- Keeps the rear eye of a balancing cylinder from walking off its pin on a robot.
- Pin: Ø60, with two M10 threads in its end, 13 mm either side of the centre.
- The eye's inner ring is Ø71 outside and ends flush with the pin.
- Round that ring, from Ø76 outward, the eye's housing rocks 3 mm below the same plane.
- The cylinder pulls up to 234 kN across the pin, at its pressure limit. Allow 1° of misalignment: 4.1 kN along it.
- Foundry dust and splashes.
- 150 a year.

A plain disc is enough. At Ø72 it overlaps the pin by 6 mm all round and covers the whole end of the inner ring, yet stays inside the Ø76 where the housing rocks.

It is 8 mm thick. The 4.1 kN acts only a few millimetres outside the pin's edge, so bending is slight, and two M10 screws share the pull at about 2 kN each. Their holes are 11 mm, 26 mm apart. With two screws the disc can't turn and work them loose, as it could on a single central one.

Nothing here needs a machined face or a strong alloy. I laser-cut it from S235 plate, holes included, and paint it against rust.

The model, in FreeCAD:

```python
"""Rear keeper."""

import FreeCAD as App
import Part
from FreeCAD import Vector

CLEARANCE = {4: 4.5, 6: 6.6, 8: 9, 10: 11, 12: 13.5, 16: 17.5, 20: 22}
KEEPER_THICK = 8
KEEPER_SCREW = 10
KEEPER_PLACES = (-42, -13, 13, 42)
REAR_KEEPER_D = 72
places = KEEPER_PLACES[1:3]

plate = Part.makeCylinder(REAR_KEEPER_D / 2, KEEPER_THICK)
for x in places:
    plate = plate.cut(Part.makeCylinder(CLEARANCE[KEEPER_SCREW] / 2, KEEPER_THICK, Vector(x, 0, 0)))

result = plate
Part.show(result)
```
